Stacked 200 mm high, these sheets form the stator core of an eight-pole servo motor, shrunk into a 99.84 mm housing bore round a 56.6 mm rotor. The core carries twelve coils, each of 23 turns of 1.3 mm wire wound on its own tooth by a needle 2.5 mm wide working from the bore, and about 2.5 mWb a pole at up to 200 Hz. Two locking screws with 4 mm dogs reach 2 mm into the stack at 225 and 315 degrees, 12.5 mm from its front end; 400,000 sheets are needed a year.

At 400,000 a year a progressive die is the clear choice, in 0.5 mm M400-50A. Every sheet is the same.

The outside is 100 mm, for 0.16 mm of shrink, and the bore is 58 mm, for 0.7 mm of air. Each tooth is 8.4 mm wide. It takes about 0.866 × 2.5 = 2.2 mWb over 8.4 × 200 mm, or 1.3 T, which leaves room for the field of the current. The slots end 45 mm from the axis, and some 4.5 mm of iron behind their corners carries half a pole's flux at about 1.4 T. The slot opening is 3 mm, which gives the needle 0.25 mm a side.

Two notches, 4.4 mm wide and 2 mm deep, lie behind teeth, where the back iron has most to spare. Ten sheets set one way line up their notches into 5 mm pockets for the dogs. The others are turned by half a turn and close the pockets.

The model, in build123d:

```python
"""Lamination."""

import math
from build123d import *

STATOR_D = 100
STATOR_BORE = 58
SHEET_T = 0.5
TEETH, TOOTH_W, SLOT_OPENING, SLOT_TOP, SLOT_FLOOR, SLOT_R = 12, 8.4, 3, 30.8, 45, 1
HALF_SLOT = 180 / TEETH
LOCK_ANGLES = (225, 315)
LOCK_DEPTH = 2
LOCK_W = 4.4
LOCK_R = 0.4


def polar(radius, degrees):
    return radius * math.cos(math.radians(degrees)), radius * math.sin(math.radians(degrees))


def spun(point, degrees):
    """The point turned about the motor's axis."""
    c, s = polar(1, degrees)
    return (point[0] * c - point[1] * s, point[0] * s + point[1] * c, *point[2:])


def outline(points, plane=Plane.XY):
    """A sketch through points (x, y) or (x, y, corner radius)."""
    with BuildSketch(plane) as sketch:
        Polygon(*[p[:2] for p in points], align=None)
        for radius in {p[2] for p in points if len(p) > 2}:
            corners = [p[:2] for p in points if p[2:] == (radius,)]
            fillet([v for v in sketch.vertices() if any(math.dist((v.X, v.Y), c) < 1e-5 for c in corners)], radius)
    return sketch.sketch


def slot_half_width(s, inset=0):
    """Half the width of a slot, at s from the axis along its middle."""
    c, sine = polar(1, HALF_SLOT)
    return (s * sine - TOOTH_W / 2 - inset) / c


def slot_points():
    """One slot along +x, from inside the bore."""
    side = [(STATOR_BORE / 2 - 1, SLOT_OPENING / 2), (SLOT_TOP, SLOT_OPENING / 2, 0.3), (SLOT_TOP, slot_half_width(SLOT_TOP), 0.3), (SLOT_FLOOR, slot_half_width(SLOT_FLOOR), SLOT_R)]
    return [(p[0], -p[1], *p[2:]) for p in side] + side[::-1]


def lock_notch(angle):
    floor, half = STATOR_D / 2 - LOCK_DEPTH, LOCK_W / 2
    return [spun(p, angle) for p in ((floor, -half, LOCK_R), (STATOR_D / 2 + 1, -half), (STATOR_D / 2 + 1, half), (floor, half, LOCK_R))]


slot = outline(slot_points())
with BuildPart() as lamination:
    with BuildSketch():
        Circle(STATOR_D / 2)
        Circle(STATOR_BORE / 2, mode=Mode.SUBTRACT)
        with PolarLocations(0, TEETH):
            add(slot, mode=Mode.SUBTRACT)
        for angle in LOCK_ANGLES:
            add(outline(lock_notch(angle)), mode=Mode.SUBTRACT)
    extrude(amount=SHEET_T)

result = lamination.part
```
